300 pins a year are needed to hold the cylinders of a concrete crusher. A cylinder's rod eye, 144 mm wide, swings a few degrees on the pin with up to 322 kN, in two greased steel bushes of 50 mm bore. To each side stands a wall 20 mm thick with a 50 mm hole; the inner faces are 148 mm apart. On the rear wall sits a ring 24 mm long, cross-drilled 9 mm at half its length for an M8 bolt that is to hold the pin. Dust and broken concrete surround the joint, and the pin has to come out for service.

With the load spread over the eye, the pin bends by 161 kN × (84 − 36) mm = 7.7 kN m at its middle. On a 50 mm round that is 630 MPa at most. Mild steel would stay bent, so the pin is 42CrMo4, hardened through.

It is turned from a sawn blank, cross-drilled before hardening, then ground to 49.9 mm, which lets it slide out of the 50 mm holes.

The length is 218 mm: 188 mm over the walls, 4 mm proud in front and 26 mm behind, where it passes through the ring. The 9 mm cross-hole lies in that tail, 12 mm outside the rear wall, so it takes nothing from the section that bends. The tail has a longer chamfer than the front, to find the bushes and the far wall.

CAD program (build123d, mm):

```python
"""Corner pin. The rod's eye fills the room between the body plates, so that 322 kN bend the pin with 630 MPa at most."""

import math
from collections import namedtuple
from build123d import *

EYE = "eye"
CLEAR = {3: 3.4, 4: 4.5, 5: 5.5, 6: 6.6, 8: 9, 10: 11, 12: 13.5, 16: 17.5}
RUN_FIT = 0.1
BODY_IN, BODY_T = 74, 12
CRANK_Y, CRANK_ANGLE, CRANK_BEND = (-140, -274), 16, 48  # the body plates close in on the jaws
JAW_PIN = (45, -372)
CORNER_PIN_D = 50
DOUBLER_T = 8
CORNER_BOSS = (66, 24)
CORNER_TAIL = 26
CORNER_PROUD = 4
HIGH = (Align.CENTER, Align.CENTER, Align.MAX)
CUT = Mode.SUBTRACT


def polar(radius, angle, centre=(0, 0)):
    return centre[0] + radius * math.cos(math.radians(angle)), centre[1] + radius * math.sin(math.radians(angle))


def bearing(a, b):
    return math.degrees(math.atan2(b[1] - a[1], b[0] - a[0]))


def outline(nodes):
    """The face inside a chain of straight lines and tangent arcs."""
    runs, arcs = [], []
    for a, b in zip(nodes, nodes[1:] + nodes[:1]):
        ra, rb = (n[2] if EYE in n else 0 for n in (a, b))
        way = bearing(a, b) + math.degrees(math.asin((ra - rb) / math.dist(a[:2], b[:2])))
        runs.append(way)
    for node, before, after in zip(nodes, runs[-1:] + runs, runs):
        radius, turn = node[2] if len(node) > 2 else 0, (after - before + 180) % 360 - 180
        if EYE in node:
            centre, turn, side = node, turn % 360, 90
        else:
            side = math.copysign(90, turn)
            centre = polar(radius / math.cos(math.radians(turn / 2)), before + turn / 2 + side, node)
        arcs.append([polar(radius, before + turn * k - side, centre) for k in (0, 0.5, 1)])
    edges = []
    for arc, following, way in zip(arcs, arcs[1:] + arcs[:1], runs):
        assert abs((bearing(arc[2], following[0]) - way + 180) % 360 - 180) < 1, f"no room for the radius at {arc[1]}"
        if math.dist(arc[0], arc[2]) > 1e-6:
            edges.append(Edge.make_three_point_arc(*arc))
        edges.append(Edge.make_line(arc[2], following[0]))
    return Face(Wire(edges))


Bend = namedtuple("Bend", "start angle radius")  # start: on the line where the bend begins, y toward the flange


def k_factor(radius, thickness):
    return 0.38 if radius <= thickness else 0.43 if radius <= 3 * thickness else 0.5


def allowance(bend, thickness):
    return math.radians(abs(bend.angle)) * (bend.radius + k_factor(bend.radius, thickness) * thickness)


def bend_move(bend, thickness, share=1):
    """Takes the flat to where it lies after that share of the bend."""
    centre = thickness + bend.radius if bend.angle > 0 else -bend.radius
    return bend.start * Pos(0, 0, centre) * Rot(bend.angle * share, 0, 0) * Pos(0, -share * allowance(bend, thickness),
                                                                                -centre) * bend.start.inverse()


def drilled(diameter, depth, *places):
    with Locations(*places):
        Cylinder(diameter / 2, depth, align=HIGH, mode=CUT)


def facing(point, way):
    """A place whose z axis points that way."""
    return Location(Plane(point, z_dir=way))


def turned(profile, mode=Mode.ADD, about=Axis.Z):
    """A body of revolution from its (radius, length) profile."""
    plane = Plane.XZ if about == Axis.Z else Plane.YX
    revolve(plane * outline(list(profile)), about, mode=mode)


BODY_BENDS = [Bend(Pos(0, y) * Rot(0, 0, 180), s * CRANK_ANGLE, CRANK_BEND) for y, s in zip(CRANK_Y, (-1, 1))]


def on_body(x, y, level):
    """Where a place on the flat body plate lies after bending."""
    place = Location()
    for bend, start in zip(BODY_BENDS, CRANK_Y):
        place = place * bend_move(bend, BODY_T, int(y < start))
    return place * Pos(x, y, level)


JAW_IN = BODY_IN + on_body(*JAW_PIN, 0).position.Z
CORNER_PIN_L, JAW_PIN_L = (2 * (half + BODY_T + DOUBLER_T) for half in (BODY_IN, JAW_IN))
CORNER_BOLT_Z = -(CORNER_PIN_L + CORNER_BOSS[1]) / 2

r, head, tail = (CORNER_PIN_D - RUN_FIT) / 2, CORNER_PIN_L / 2 + CORNER_PROUD, -CORNER_PIN_L / 2 - CORNER_TAIL
with BuildPart() as pin:
    turned([(0, tail), (r - 1, tail), (r, tail + 2), (r, head - 1), (r - 1, head), (0, head)])
    drilled(CLEAR[8], CORNER_PIN_D, facing((CORNER_PIN_D / 2, 0, CORNER_BOLT_Z), (1, 0, 0)))

result = pin.part
```
